- Wheel for the low gear of a two-speed spindle drive. It slides on its shaft and takes the high gear's pinion along. Heights in low gear, from the lower face of the motor pinion's teeth.
- Motor pinion: module 3, 32 teeth, 30 mm wide, on a shaft 150 mm away.
- Own shaft: 49.95 mm, with two opposite keys 14 mm wide, 3.5 mm proud, at full width up to 19 mm.
- Shift bearing, 70 x 100 x 16 mm, at -24 to -8; the shift fork pushes it with up to 480 N.
- High-gear pinion: pressed on from below, bore 69.96 mm, seat at -41 to -24.
- Travel: 58 mm down. The gearbox lid is at +35.
- Load: 460 N m in low gear; up to 7,500 rpm in high gear.
- Oil is dropped from above, and the shift bearing needs some.
- 40 a year.

A shaft distance of 150 mm at module 3 gives 2 x 150 / 3 - 32 = 68 teeth. The wheel is turned and hobbed from 20MnCr5, then case-hardened, because its tooth flanks slide under load. Bore and hub are ground, and the hard flanks finished from them.

- **Teeth:** 460 N m is 4.5 kN at the 102 mm pitch radius. Over 30 mm of width the roots see 4,500 / (30 x 3 x 0.43) = 116 N/mm². The tooth ends are chamfered, to slip into mesh.
- **Bore:** 50 mm and 71 mm long, so 0.05 mm of play on the shaft before the pinion is on. The pinion's 0.06 mm of interference squeezes the hub with about 35 N/mm² and closes the bore under it by about 0.035 mm. The 0.015 mm left there still lets it slide, but the bore must not be ground under 50 mm. Two keyways carry 9.2 kN each, or 44 N/mm² over the 60 mm where the keys have full width.
- **Hub:** one 70.02 mm diameter takes both the bearing and the pressed pinion. An 80 mm shoulder stops the bearing.
- **Six 25 mm holes in the web:** they let oil spray down to the shift bearing, which the wheel would otherwise cover.

The model, in CadQuery:

```python
"""Sliding cluster, in low gear. The brief's zero height lies at z = 755."""

import math
import cadquery as cq

TIGHT = 0.02  # interference of a bearing seat
MODULE = 3
LOW_GEAR = (32, 68)
LOW_Z = (755, 785)
FORK_Z = 728
FORK_LIP = 3
NECK_D = 80
WEB_HOLE_D, WEB_HOLE_CIRCLE = 25, 120
BEARING_61914 = (70, 100, 16)
CLUSTER_SPIGOT = 17
SHIFT_BEARING_ZS = (FORK_Z + FORK_LIP, FORK_Z + FORK_LIP + BEARING_61914[2])
GEAR_BACKLASH = 0.15
KEY_SIZE = (14, 9)
KEY_DEPTH = 5.5
OUTPUT_D = 50


def spaced(first, last, count):
    return [first + (last - first) * k / (count - 1) for k in range(count)]


def polar(radius, angle):
    return (radius * math.cos(math.radians(angle)), radius * math.sin(math.radians(angle)))


def gear(module, teeth, z0, z1, phase=0, backlash=GEAR_BACKLASH):
    """Involute spur teeth, 20 degrees, a tooth's middle at the angle phase."""
    pitch = module * teeth / 2
    base, tip, root = pitch * math.cos(math.radians(20)), pitch + module, pitch - 1.25 * module

    def involute(radius):
        angle = math.acos(min(base / radius, 1))
        return math.tan(angle) - angle

    def half(radius):
        return math.degrees((math.pi * module - backlash) / (4 * pitch) + involute(pitch) - involute(radius))

    radii = spaced(root, tip, 6)
    profile = cq.Workplane("XY", origin=(0, 0, z0)).moveTo(*polar(root, phase - half(root)))
    for k in range(teeth):
        middle = phase + 360 * k / teeth
        rise = [polar(r, middle - half(r)) for r in radii]
        fall = [polar(r, middle + half(r)) for r in reversed(radii)]
        profile = (
            profile.spline(rise[1:], includeCurrent=True)
            .threePointArc(polar(tip, middle), fall[0])
            .spline(fall[1:], includeCurrent=True)
            .threePointArc(polar(root, middle + 180 / teeth), polar(root, middle + 360 / teeth - half(root)))
        )
    return profile.close().extrude(z1 - z0)


def keyway_top(bore):
    return bore / 2 + KEY_SIZE[1] - KEY_DEPTH + 0.3


def chamfered_gear(teeth, z0, z1, phase):
    """A gearbox wheel, its tooth ends chamfered to slide into mesh."""
    blank = (
        cq.Workplane("XY", origin=(0, 0, z0))
        .circle((MODULE * (teeth + 2) + 1) / 2)
        .extrude(z1 - z0)
        .faces("<Z or >Z")
        .edges()
        .chamfer(3)
    )
    return gear(MODULE, teeth, z0, z1, phase).intersect(blank)


foot = SHIFT_BEARING_ZS[0] - CLUSTER_SPIGOT
seat_r, relief_r, neck_r, bore_r = (BEARING_61914[0] + TIGHT) / 2, 69.2 / 2, NECK_D / 2, OUTPUT_D / 2

journal = (
    cq.Workplane("XZ")
    .polyline([
        (0, foot),
        (seat_r - 1, foot),
        (seat_r, foot + 1),
        (seat_r, SHIFT_BEARING_ZS[1] - 3),
        (relief_r, SHIFT_BEARING_ZS[1] - 3),
        (relief_r, SHIFT_BEARING_ZS[1]),
        (neck_r - 1, SHIFT_BEARING_ZS[1]),
        (neck_r, SHIFT_BEARING_ZS[1] + 1),
        (neck_r, LOW_Z[0] + 2),
        (0, LOW_Z[0] + 2),
    ])
    .close()
    .revolve(360, (0, 0, 0), (0, 1, 0))
)

bore = (
    cq.Workplane("XZ")
    .polyline([
        (0, foot),
        (bore_r + 1, foot),
        (bore_r, foot + 1),
        (bore_r, LOW_Z[1] - 1),
        (bore_r + 1, LOW_Z[1]),
        (0, LOW_Z[1]),
    ])
    .close()
    .revolve(360, (0, 0, 0), (0, 1, 0))
)

# let the oil's spray down to the fork's bearing
web_holes = (
    cq.Workplane("XY", origin=(0, 0, LOW_Z[0]))
    .polarArray(WEB_HOLE_CIRCLE / 2, 30, 360, 6)
    .circle(WEB_HOLE_D / 2)
    .extrude(LOW_Z[1] - LOW_Z[0])
)

keyways = (
    cq.Workplane("XY", origin=(0, 0, foot))
    .rect(2 * keyway_top(OUTPUT_D), KEY_SIZE[0] + 0.1)
    .extrude(LOW_Z[1] - foot)
)

result = (
    chamfered_gear(LOW_GEAR[1], *LOW_Z, 90)
    .union(journal)
    .cut(bore)
    .cut(web_holes)
    .cut(keyways)
)
```
